- Lower body of a robot's vacuum gripper; it carries four swinging arms and the air system.
- Datum: centre axis; heights above the cup lips.
- Pivots at (±52.5, ±52.5): 12 mm pin, 33 mm friction washer below a face at 59, 18 mm spring shim on a face at 65. A 3 mm dowel keys the pin, 17 mm inward, from 63.5 to 73.5.
- Arms, 20 wide with 37.5 mm hubs round the pivots, fold along x or y = ±52.5, below 57.5.
- Underside at 26: G1/8 at (±17.5, ±17.5), G3/8 silencer at centre.
- Manifold, 77 x 74, seals round these ports at 34: M3 at (±20, ±32.5), 3 mm dowels at (0, ±17.5).
- Carrier feet at (±34, ±48.5), height 76, M4; they need centring.
- Cover at 78: lobes R20.25 round the pivots, hollows R45 between; 1.2 x 3 sponge strip, which the cover's lip presses down by 1 mm.
- Per pivot: 1,110 N clamping, 2.9 Nm tilting, 2.8 Nm of friction turning the pin. Silencer tightened to 2 Nm; 11 W of heat.
- IP54; 2,000 a year.

The body needs thin walls, many posts and good heat flow, and 2,000 a year pay for a die. I cast it in A380 with drafted sides and 2 mm walls round the box, then machine the faces and holes.

An 84 mm square box fits between the folded arms. Above it, the plan widens into the cover's four lobes.

A 2 mm floor is too thin for pipe threads, so pads rise to 34 and give 8 mm of thread. The silencer bears on the manifold and pushes it off its O-rings. Ribs 4.5 mm wide tie the port pads to the centre and to the screw pads, to keep the floor from bowing.

The friction faces are milled 0.5 mm into the lobes and masked, because paint would change the friction. Each pivot boss is ribbed to its dowel's post, which takes the pin's torque.

The carrier's posts are tied to the wall. Two opposite ones end in 6.95 mm spigots, which centre the carrier.

The part in build123d (millimetres):

```python
"""Housing."""

from collections import namedtuple
from functools import cache
from math import asin, atan2, cos, degrees, hypot, radians, sin, sqrt, tan
from build123d import *

pitch = 35
pivot = 1.5 * pitch
z_port = 26
z_band = 58.5
z_seam = 78
g18_d, g18_pitch, g18_core = 9.728, 0.907, 8.8  # ISO 228 G1/8
g38_d, g38_pitch, g38_core = 16.662, 1.337, 15.25  # ISO 228 G3/8
coarse = {2: 0.4, 3: 0.5, 4: 0.7, 5: 0.8, 6: 1}


def four(x, y):
    return [(x, y), (-x, y), (-x, -y), (x, -y)]


pivots = four(pivot, pivot)
centre_ports = four(pitch / 2, pitch / 2)
lobe_r, waist_r = 20.25, 45
band_insets = (1.4, 0.5, 0)
box_w, box_r, box_edge, box_draft = 84, 11, 3, 1
z_box_seam, box_seam_w, box_seam_depth = 56.8, 1, 0.4
wall, rim_w = 2, 3.5
rim_groove = (1, 2.5)
rim_groove_depth = 3
z_floor, z_shelf, z_pads = z_port + 2, z_band + 3, 34
port_seal = 11
vent_seal = 19
face_groove_w = 2
face_groove_depth = 1.15
floor_rib_w, z_floor_ribs = 4.5, z_pads - 0.5
z_lobe_face, z_pivot_boss, pivot_boss_d = z_band + 0.5, 65, 19
dowel_r = 17
dowel_d = 3
z_key_dowel = 63.5
z_dowel_post = 70
dowel_spots = four(*[pivot - dowel_r / sqrt(2)] * 2)
carrier_spots, z_carrier_posts, carrier_post_d = four(34, 48.5), 76, 9
pilot_spots, pilot_d, pilot_h, pilot_play = carrier_spots[::2], 7, 3, 0.05  # two posts centre and clock the carrier
pilot_lead_in = 0.5  # on the pilot's tip, so that the foot bears on the whole shoulder; the foot's screw takes 3 Nm
manifold_spots, manifold_dowels, z_manifold_dowel = four(20, 32.5), [(0, 17.5), (0, -17.5)], 29
stock, web = 0.4, 1.2  # left on the castings, and at the end of their cored holes
pin_d = 12
washer_seat_d = 33.3
UP, DOWN = (0, 0, 1), (0, 0, -1)
BASE = (Align.CENTER, Align.CENTER, Align.MIN)
CUT = Mode.SUBTRACT
Drilling = namedtuple("Drilling", "at along d depth tap tap_depth pitch tip", defaults=(0, 0, 0, 140))


def tapped(at, along, size, tap_depth, depth):
    return Drilling(at, along, round(size - coarse[size], 1), depth, size, tap_depth, coarse[size])


def pipe_port(x, y, depth):
    return Drilling((x, y, z_port), UP, g18_core, depth, g18_d, depth, g18_pitch, 180)


def dowel_hole(at, along, d, end):
    """Reamed to the height end, where its dowel stops, and drilled a little further."""
    return Drilling(at, along, d, abs(end - at[2]) + 0.5, tip=180)


def drill(*tables):
    """Cuts drilled and tapped holes from the part that is being built."""
    cutters = []
    for hole in (hole for holes in tables for hole in holes):
        r, point = hole.d / 2, hole.d / 2 / tan(radians(hole.tip / 2)) * (hole.tip < 180)
        mouth = [(hole.tap / 2, 0), (hole.tap / 2, hole.tap_depth), (r, hole.tap_depth)] if hole.tap else [(r, 0)]
        floor = [(r, hole.depth)] if hole.depth > hole.tap_depth else []
        with BuildPart(mode=Mode.PRIVATE) as cutter:
            revolve(section([(0, 0), *mouth, *floor, (0, hole.depth + point)]), Axis.Z)
        cutters.append(cutter.part.solid().moved(Plane(hole.at, z_dir=hole.along).location))
    add(cutters, mode=CUT)


def post(spots, root, end, d, draft=0.0, mode=Mode.ADD):
    """Round posts or pockets from height root to height end, d across at their end and drafted toward their root."""
    high = abs(end - root)
    with Locations(*[Plane((x, y, root), x_dir=(1, 0, 0), z_dir=UP if end > root else DOWN) for x, y in spots]):
        if draft:
            Cone(d / 2 + high * tan(radians(draft)), d / 2, high, align=BASE, mode=mode)
        else:
            Cylinder(d / 2, high, align=BASE, mode=mode)


def section(points, plane=Plane.XZ, blends=()):
    """A closed outline; blends are (corner index, radius)."""
    with BuildSketch(plane) as outline:
        with BuildLine():
            Polyline(*points, close=True)
        make_face()
        for index, radius in blends:
            fillet(outline.vertices().sort_by_distance((*points[index], 0))[0], radius)
    return outline.sketch


def rounded(z, w, l, r, at=(0, 0)):
    with BuildSketch(Plane.XY.offset(z)) as outline, Locations(at):
        RectangleRounded(w, l, r)
    return outline.sketch


def slot(z, start, end, w):
    """A round-ended strip between two centres."""
    with BuildSketch(Plane.XY.offset(z)) as outline, Locations(((start[0] + end[0]) / 2, (start[1] + end[1]) / 2)):
        SlotCenterToCenter(hypot(end[0] - start[0], end[1] - start[1]), w, rotation=degrees(atan2(end[1] - start[1], end[0] - start[0])))
    return outline.sketch


def seal_grooves(z, seals):
    """Grooves for O-rings (x, y, bore) in a face that looks up."""
    with BuildPart() as grooves:
        with BuildSketch(Plane.XY.offset(z)):
            for x, y, bore in seals:
                with Locations((x, y)):
                    Circle(bore / 2 + face_groove_w)
                    Circle(bore / 2, mode=CUT)
        extrude(amount=-face_groove_depth)
    return grooves.part


def level_edges(builder, z):
    return [e for e in builder.edges() if all(abs(e.position_at(t).Z - z) < 1e-3 for t in (0, 0.3, 0.5, 1))]


waist_angle = asin(pivot / (lobe_r + waist_r))
waist_centre = pivot + (lobe_r + waist_r) * cos(waist_angle)


def clover(z, inset):
    """The body's plan: four lobes joined by hollow waists."""
    hollow = waist_r + inset
    x, y, tip = hollow * sin(waist_angle), waist_centre - hollow * cos(waist_angle), pivot + (lobe_r - inset) / sqrt(2)
    with BuildSketch(Plane.XY.offset(z)) as plan:
        with BuildLine():
            for angle in range(0, 360, 90):
                for arc in ([(y, x), (tip, tip), (x, y)], [(x, y), (0, waist_centre - hollow), (-x, y)]):
                    ThreePointArc(*[Vector(p).rotate(Axis.Z, angle) for p in arc])
        make_face()
    return plan.sketch


def clover_band(root, end, insets, draft=0.0):
    """A rib or groove that follows the rim between two insets."""
    more = abs(end - root) * tan(radians(draft))
    with BuildPart() as band:
        loft([clover(root, insets[0] - more), clover(end, insets[0])])
        loft([clover(root, insets[1] + more), clover(end, insets[1])], mode=CUT)
    return band.part


housing_holes = {
    "ports": [pipe_port(x, y, z_pads - z_port) for x, y in centre_ports],
    "exhaust": [Drilling((0, 0, z_port), UP, g38_core, z_pads - z_port, g38_d, z_pads - z_port, g38_pitch, 180)],
    "manifold": [tapped((x, y, z_pads), DOWN, 3, 5.5, 6.3) for x, y in manifold_spots],
    "manifold dowels": [dowel_hole((x, y, z_pads), DOWN, dowel_d - 0.02, z_manifold_dowel) for x, y in manifold_dowels],
    "carrier": [tapped((x, y, z_carrier_posts + pilot_h * ((x, y) in pilot_spots)), DOWN, 4, 10.5, 12) for x, y in carrier_spots],
    "dowels": [dowel_hole((x, y, z_dowel_post), DOWN, dowel_d - 0.02, z_key_dowel) for x, y in dowel_spots],
}
face_seals = [(x, y, port_seal) for x, y in centre_ports] + [(0, 0, vent_seal)]


def box_seam_floor():
    return rounded(z_box_seam, box_w - 2 * box_seam_depth, box_w - 2 * box_seam_depth, box_r - box_seam_depth)


@cache
def make_housing(as_cast=False):
    more = stock if as_cast else 0
    with BuildPart() as housing:
        loft([clover(z, inset) for z, inset in zip((z_band, (z_band + z_seam) / 2, z_seam), band_insets)])
        fillet(level_edges(housing, z_band), 1)
        extrude(rounded(z_band, box_w, box_w, box_r), z_port - z_band, taper=box_draft)
        fillet(level_edges(housing, z_port), box_edge)
        fillet([e for e in level_edges(housing, z_band) if max(abs(e.center().X), abs(e.center().Y)) < box_w / 2 + 0.01], 0.6)
        # The room inside, and the gasket's groove
        with BuildPart(mode=CUT) as lobes:
            loft([clover(z_shelf, rim_w + 0.7), clover(z_seam, rim_w)])
            fillet(level_edges(lobes, z_shelf), 1)
        with BuildPart(mode=CUT) as well:
            extrude(rounded(z_shelf, box_w - 2 * wall, box_w - 2 * wall, box_r - wall), z_floor - z_shelf, taper=1.2)
            fillet(level_edges(well, z_floor), 1.5)
        add(clover_band(z_seam, z_seam - rim_groove_depth, (rim_groove[0] + 0.1, rim_groove[1] - 0.1), 2), mode=CUT)
        # Pivot bosses, each ribbed to the post of the dowel that keys its pin
        post(pivots, z_shelf, z_pivot_boss + more, pivot_boss_d, 3)
        post(dowel_spots, z_shelf, z_dowel_post, 7, 2)
        for centre, dowel in zip(pivots, dowel_spots):
            extrude(slot(z_shelf, centre, dowel, 4), z_pivot_boss - 0.5 - z_shelf, taper=3)
        # Posts for the carrier, each tied to the wall
        post(carrier_spots, z_shelf, z_carrier_posts + more, carrier_post_d, 1.2)
        post(pilot_spots, z_carrier_posts, z_carrier_posts + pilot_h, pilot_d - pilot_play + 2 * more, 2 * as_cast)
        for x, y in carrier_spots:
            waist = Vector(0, waist_centre * y / abs(y))
            inside_wall = waist + (Vector(x, y) - waist).normalized() * (waist_r + rim_w + 1.5)
            extrude(slot(z_shelf, (x, y), tuple(inside_wall), 6), z_carrier_posts - 2 - z_shelf, taper=1.5)
        # Pads on which the manifold seals, is located and screwed down, and gives off the pump's heat
        post(centre_ports, z_floor, z_pads + more, port_seal + 7, 3)
        post([(0, 0)], z_floor, z_pads + more, vent_seal + 7, 3)
        post(manifold_spots, z_floor, z_pads + more, 7, 3)
        extrude(slot(z_floor, *manifold_dowels, 7.5), z_pads + more - z_floor, taper=3)
        # Ribs tie the pads together, so that the floor keeps the O-rings squeezed when the silencer is tightened against the manifold
        for port, screw in zip(centre_ports, manifold_spots):
            for end in ((0, 0), screw):
                extrude(slot(z_floor, port, end, floor_rib_w), z_floor_ribs - z_floor, taper=3)
        fillet([e for e in level_edges(housing, z_floor) if abs(e.center().X) < box_w / 2 - 8 and abs(e.center().Y) < box_w / 2 - 5], 0.8)
        if as_cast:
            for hole in housing_holes["carrier"]:
                post([hole.at[:2]], hole.at[2] + more, hole.at[2] - 8, 2.4, 2, CUT)
            post(pivots, z_pivot_boss + more, z_band + web, pin_d - 1.4, 2, CUT)
            post(centre_ports, z_pads + more, z_port + web, g18_core - 1.2, 2, CUT)
            post([(0, 0)], z_pads + more, z_floor, g38_core - 2, 2, CUT)
        else:
            with BuildPart(mode=CUT):  # the seam between box and band
                extrude(rounded(z_box_seam, box_w + 1, box_w + 1, box_r), box_seam_w)
                extrude(box_seam_floor(), box_seam_w, mode=CUT)
            post(pivots, z_band, z_lobe_face, washer_seat_d, mode=CUT)  # the friction face, masked against paint
            post(pivots, z_pivot_boss, z_band, pin_d, mode=CUT)
            for spots, z, d in ((pivots, z_lobe_face, pin_d), ([(0, 0)], z_port, g38_d)):
                post(spots, z, z + 0.5, d, 45, CUT)
            chamfer(level_edges(housing, z_carrier_posts + pilot_h), pilot_lead_in)
            add(seal_grooves(z_pads, face_seals), mode=CUT)
            drill(*housing_holes.values())
    return housing.part


result = make_housing()
```
